This board carries the digits, lamps and keys of a panel instrument, upright behind its front frame. 20,000 a year. Positions are (x, z) in mm from the front's centre.

- Four frame bosses take 2.9 mm screws at (-67.3, 15), (65, 28), (63, -3.5) and (4, -3.5).
- Five digits at z 15.5, x -41.5, -12, 8, 28, 48. Each has two rows of five pins at 2.54, rows 22 apart.
- Three key switches at z -18.5, x 15, 33, 51; pins 6.5 x 4.5 apart.
- Six lamps at x -61.5, z 0 to 30 in steps of 6. Each shines through a 4 mm well in the frame that ends 0.2 in front of this board.
- An eight-way socket, pitch 2.54, at (33, -27.63), mates with another board.
- A rocker switch, 13 x 19.2, at (-41.5, -20) and a fuse holder with a 16 mm nut at (-12.5, -18.5) reach back past this board, with their wires.

The housing round the board is 147 x 71.6 inside, and at x 52 a lug rises to z -30.4. A finger presses each key with a few newtons. Digits and keys need a common, flat seat.

One rigid plate has to seat digits and keys at the same level, so I use 1.6 mm FR4, etched, drilled and routed.

It is 143 wide and runs from z -30 to 33.5, which takes in the digits above and the socket below. The rocker and the fuse holder rule out a full rectangle. I cut away everything left of x 0 and below z -4. This clears both bodies and leaves their tabs open from behind for wiring.

The four screw holes are 3.2 for 2.9 screws. Two of them lie at z -3.5, between digits and keys, so the part that carries the keys is held near its upper edge.

The pins of digits, switches and socket get 1.0 mm holes. The lamps get none, so they must be surface-mount types that fit inside the 4 mm wells. Corners are rounded by 1.5, which suits a routing cutter.

The model, in build123d:

```python
"""Display board, drawn flat: x and y here are the front's x and z, and the thickness runs from the back toward the user."""

from build123d import *

FRONT_H = 80
DIGIT_X = (-41.5, -12, 8, 28, 48)
DIGIT_Z = 15.5
KEYS = [(15 + 18 * n, -18.5) for n in range(3)]
BOSSES = [(-67.3, 15), (65, 28), (63, -3.5), (4, -3.5)]
BOARD_T, DISPLAY_W, DISPLAY_TOP, DISPLAY_FOOT, DISPLAY_NOTCH_Z = 1.6, 143, 33.5, -30, -4
MAIN_Z = -30.5
MAIN_TOP = MAIN_Z + BOARD_T
PITCH = 2.54
LINK_X = 33
TACT_SWITCH_PX = 6.5  # terminals apart along x, middle of hole or pad
TACT_SWITCH_PY = 4.5  # terminals apart along y
PIN_HEADER_P = 2.54  # pitch of the pins and of the rows
PIN_HEADER_N = 8  # pins in a row
PIN_HEADER_WIDE = 2.54  # width of the plastic bar
LINK_Z = MAIN_TOP + PIN_HEADER_WIDE / 2


def row(count, pitch, y=0):
    return [((n - (count - 1) / 2) * pitch, y) for n in range(count)]


DIGIT_PINS = row(5, PITCH, -11) + row(5, -PITCH, 11)
TACT_PINS = row(2, TACT_SWITCH_PX, TACT_SWITCH_PY / 2) + row(2, TACT_SWITCH_PX, -TACT_SWITCH_PY / 2)
LINK_PINS = row(PIN_HEADER_N, PIN_HEADER_P)


def between(u0, u1, v0, v1, mode=Mode.ADD):
    """A sketch rectangle by its four sides."""
    return Polygon((u0, v0), (u1, v0), (u1, v1), (u0, v1), align=None, mode=mode)


with BuildPart() as board:
    with BuildSketch() as outline:
        between(-DISPLAY_W / 2, DISPLAY_W / 2, DISPLAY_FOOT, DISPLAY_TOP)
        between(-DISPLAY_W, 0, -FRONT_H, DISPLAY_NOTCH_Z, Mode.SUBTRACT)  # clear of the rocker and the fuse holder
        fillet(outline.vertices(), 1.5)
        with Locations(*BOSSES):
            Circle(1.6, mode=Mode.SUBTRACT)
        for places, pins in (([(x, DIGIT_Z) for x in DIGIT_X], DIGIT_PINS), (KEYS, TACT_PINS), ([(LINK_X, LINK_Z)], LINK_PINS)):
            with Locations(*places), Locations(*pins):
                Circle(0.5, mode=Mode.SUBTRACT)
    extrude(amount=BOARD_T)

result = board.part
```
